Between the motor and the side brush of a cleaning robot, two copies of this part each slow the motion 3.5 to 1. They turn on fixed 2 mm steel pins 13.5 mm apart, one copy 3.5 mm higher than the other. Heights count from the lower copy's underside. The brush's PA6 gear, 42 teeth of module 0.5 shifted by −0.3, lies from 0.2 to 3.2 mm, 13.5 mm from the lower pin. The motor's PA6 pinion, 12 teeth shifted by +0.3, spans 6.3 to 11.1 mm, 13.5 mm beyond the upper pin. The lower copy has room from −0.1 to 6.9 mm. At a jam the brush takes 45 mN m; the faster copy turns at 2,000 rpm. That makes 200,000 parts a year.

Using one part twice saves a mould, so the shape has to mesh with a copy of itself 3.5 mm higher. A 12-tooth pinion fills the lower 3.7 mm, and a 42-tooth gear 3 mm thick sits on top. The gear of the lower copy then falls level with the pinion of the upper one.

Twelve plain teeth would be undercut. The pinion is shifted by +0.3 and the gear by −0.3, which keeps every centre distance at 13.5 mm.

At a jam the slow pinion carries 0.045 / 0.0105 = 4.3 N over 3 mm, about 10 MPa. Moulded acetal bears that, and slides on a steel pin. The 2.2 mm bore leaves 0.2 mm to run. The total height of 6.7 mm leaves 0.3 mm of end play. A ring recess 1 mm deep thins the gear's web to 2 mm.

The two copies mesh acetal on acetal, which wears faster than an unlike pair; I accept that for the shared mould.

The model, in CadQuery:

```python
"""Cluster gear."""

import math
import cadquery as cq

PIN_RUN = 2.2
PINION_TEETH = 12
GEAR_TEETH = 42
FINE_MODULE = 0.5
SHIFT = 0.3
BACKLASH = 0.1
GAP = 0.2
TRAIN_RISE = 3.5
GEAR_T = 3


def polar(r, angle):
    return r * math.cos(math.radians(angle)), r * math.sin(math.radians(angle))


def teeth(count, module, shift=0):
    """Involute teeth of 20 degrees, one of them on +x."""
    pitch, pressure = count * module / 2, math.radians(20)
    base, tip, root = pitch * math.cos(pressure), pitch + module * (1 + shift), pitch - module * (1.25 - shift)
    involute = lambda a: math.tan(a) - a
    thick = module * (math.pi / 2 + 2 * shift * math.tan(pressure)) - BACKLASH / 2
    half = lambda r: math.degrees(thick / (2 * pitch) + involute(pressure) - involute(math.acos(min(base / r, 1))))
    middle = (base + tip) / 2

    outline = cq.Workplane("XY").moveTo(*polar(root, half(base) - 360 / count))
    for k in range(count):
        a = 360 * k / count
        outline = (
            outline.lineTo(*polar(root, a - half(base)))
            .lineTo(*polar(base, a - half(base)))
            .threePointArc(polar(middle, a - half(middle)), polar(tip, a - half(tip)))
            .lineTo(*polar(tip, a + half(tip)))
            .threePointArc(polar(middle, a + half(middle)), polar(base, a + half(base)))
            .lineTo(*polar(root, a + half(base)))
        )
    return outline.close()


pinion = teeth(PINION_TEETH, FINE_MODULE, SHIFT).extrude(TRAIN_RISE + GAP)
gear = teeth(GEAR_TEETH, FINE_MODULE, -SHIFT).extrude(GEAR_T).translate((0, 0, TRAIN_RISE + GAP))

result = (
    pinion.union(gear)
    # the pin's hole, with a lead-in
    .faces(">Z").workplane(origin=(0, 0, 0))
    .cskHole(PIN_RUN, PIN_RUN + 2 * 0.3, 90)
    # the recess in the gear's face
    .faces(">Z").workplane(origin=(0, 0, 0))
    .circle(15 / 2).circle(6 / 2)
    .cutBlind(-1)
)
```
